Background: a moulded drone propeller has a 6 mm bore, but runs on a 5 mm metal stud. Unless something centres it, it can sit 0.5 mm off and shake the craft.

Requirements:
- Fill the seat in the hub's underside, 8 mm across and 3 mm deep, and stay there when the propeller is changed.
- Centre the hub on the plain 5 mm part of the stud, and slide on and off by hand.
- Leave the clamping to the hub: a metal collar presses on its underside, and the ring must not hold it off.
- Speeds up to 7,000 rpm; the drive torque does not pass through the ring.
- 4,000 a year, for a low-priced kit.

The ring only centres, so it can be plastic. Acetal cuts cleanly, slides well on metal and gives a little when pressed in. Turning and reaming in one chucking keeps the hole true to the outside, which is the whole point of the part.

Outside it is 8.03 mm, a 0.03 mm press in the hub. The press also closes the hole: the hub is stiffer, so the ring gives way by about 0.02 of the 0.03 mm, and a ring this thick passes all of that on to its hole. A hole of 5.02 mm would shrink to about 5.00 mm and leave no play on the stud, so the propeller would not slide on and off by hand. The hole is therefore made 5.04 mm. In the hub it then measures about 5.02 mm, and the propeller can sit about 0.01 mm off the stud's axis at most, instead of 0.5 mm.

It is 2.8 mm high in a 3 mm seat. Pressed home, it stays 0.2 mm clear of the collar, and the hub takes the clamping force. Chamfers of 0.3 mm on both outer edges guide it into the seat; one on the hole's lower edge guides the stud.

The part in CadQuery (millimetres):

```python
"""Bore ring."""

import cadquery as cq

STUD_D = 5
BORE_RING = (8, 3)
BORE_RING_PRESS, BORE_RING_PLAY = 0.03, 0.04  # in the hub, on the stud before the press closes the hole by 0.02
EDGE = 0.3  # lead-in and broken edge


def ring(outside, inside, height, edge=0):
    part = cq.Workplane("XY").circle(outside / 2).extrude(height)
    if edge:
        part = part.edges("%CIRCLE").chamfer(edge)
    return part.faces(">Z").workplane().hole(inside)


RING_FIT = (BORE_RING[0] + BORE_RING_PRESS, STUD_D + BORE_RING_PLAY, BORE_RING[1] - 0.2)  # pressed home in the hub, it stands clear of the collar

centring = (
    ring(*RING_FIT, EDGE)
    .faces("<Z")
    .edges(cq.selectors.RadiusNthSelector(0))
    .chamfer(EDGE)
)

result = centring
```
